Design the piece that preloads a ball screw's fixed bearing and then stays locked at 3,800 rpm with thrust reversing at 2 kN. The screw has an M12 x 1 thread there, 14 mm long, beyond the bearing's inner race, which is 25 mm in outside diameter. The race's face is the datum; the seal and the outer race beside it stand still.

The piece turns in a 33 mm bore and must not reach more than 12 mm from the datum, where the motor's spigot begins. It should close that bore to dirt. It goes on from the motor side and is tightened to 24 Nm, released, and set to 8 Nm. A single 7 mm hole, square to the axis and 6.5 mm from the datum, gives access from above for locking it. 500 are needed yearly.

Locking has to happen through one small hole, so two M4 set screws stand radially in the nut, 5 mm from the bearing. Each is turned up under the hole in turn. Brass tips in the screws grip the thread without damaging it.

The nut is turned from C45, with bearing face and thread cut in one holding so that they are square. The face is a 25 mm hub, raised 1 mm, which touches only the inner race. The 32 mm collar leaves 0.5 mm all round in the bore. That keeps chips out but not dust, which is left to the bearing's seal.

All 12 mm of length are threaded. On the motor side a 26 mm crown has four 4 mm slots and two 4 mm holes for a spanner. Two more radial holes, 4 mm wide, take a hardened 3.5 mm pin through the access hole, to hold the nut still. They stand 1.5 mm nearer the bearing than that hole, so a 4 mm pin would rub on its wall.

The part in CadQuery (millimetres):

```python
"""Slotted nut. Preloads the fixed bearing. Its collar keeps chips out of the bore in which it turns; two radial set screws press brass tips into the screw's thread and lock it.

z = 0 is the face on the inner race, and z points to the motor. Only PIN_HOLE_X and FIXED_X count from elsewhere: the inner face of the bearing's housing, with the motor at minus."""

import math
import cadquery as cq

SINK = 0.3  # chamfer on the edges of collar and crown
DRILL_POINT = 140
SIDES = (-1, 1)
PIN_HOLE_X = -43.5
JOURNAL_SEAT = 12
FIXED_W = 25
FIXED_HUB = 25
FIXED_X = -12
LOCK_L = 12
LOCK_D = 32
LOCK_CROWN_D = 26
LOCK_CROWN_L = 3.5
LOCK_SLOT_W, LOCK_SLOT_R, LOCK_HOLE_R, LOCK_HOLE_L = 4, 9.5, 9.3, 3
LOCK_SCREW = 4
LOCK_PIN_D, LOCK_PIN_L = 4, 4
LOCK_PIN_Z = FIXED_X - FIXED_W - PIN_HOLE_X - 1.5


def pointed(d, depth):
    """A hole that ends in the drill's point."""
    tip = d / 2 / math.tan(math.radians(DRILL_POINT / 2))
    return (
        cq.Workplane("XZ")
        .polyline([(0, 0), (d / 2, 0), (d / 2, -depth), (0, -depth - tip)])
        .close()
        .revolve(360, (0, 0), (0, 1))
        .val()
    )


def turned(outline):
    """Half section through the z axis, from (diameter, z) corners, turned to a solid."""
    return (
        cq.Workplane("XZ")
        .polyline([(d / 2, z) for d, z in outline])
        .close()
        .revolve(360, (0, 0), (0, 1))
    )


crown_z = LOCK_L - LOCK_CROWN_L
nut = turned([(JOURNAL_SEAT, 0), (FIXED_HUB, 0), (FIXED_HUB, 1), (LOCK_D, 1), (LOCK_D, crown_z),
              (LOCK_CROWN_D, crown_z), (LOCK_CROWN_D, LOCK_L), (JOURNAL_SEAT, LOCK_L)])
nut = nut.edges("%CIRCLE").edges(cq.selectors.RadiusNthSelector(-1)).chamfer(SINK)
nut = nut.faces(">Z").edges(cq.selectors.RadiusNthSelector(-1)).chamfer(SINK)

slot = (
    cq.Workplane("XY")
    .box(LOCK_D, LOCK_SLOT_W, LOCK_CROWN_L, centered=(False, True, False))
    .edges("|Z")
    .fillet(1.5)
    .val()
)
slots = (
    cq.Workplane("XY", origin=(0, 0, crown_z))
    .polarArray(LOCK_SLOT_R, 45, 360, 4)
    .eachpoint(lambda loc: slot.moved(loc))
)
nut = nut.cut(slots)

hole = pointed(LOCK_PIN_D, LOCK_HOLE_L)
for side in SIDES:
    nut = nut.cut(cq.Workplane(obj=hole).translate((0, side * LOCK_HOLE_R, LOCK_L)))

screws = (
    cq.Workplane("XZ", origin=(0, 0, LOCK_PIN_Z))
    .circle(LOCK_SCREW / 2)
    .extrude(LOCK_D / 2, both=True)
)
pin = (
    cq.Workplane("YZ", origin=(LOCK_D / 2, 0, LOCK_PIN_Z))
    .circle(LOCK_PIN_D / 2)
    .extrude(-LOCK_PIN_L)
)
nut = nut.cut(screws).cut(pin).cut(pin.mirror("YZ"))

result = nut
```
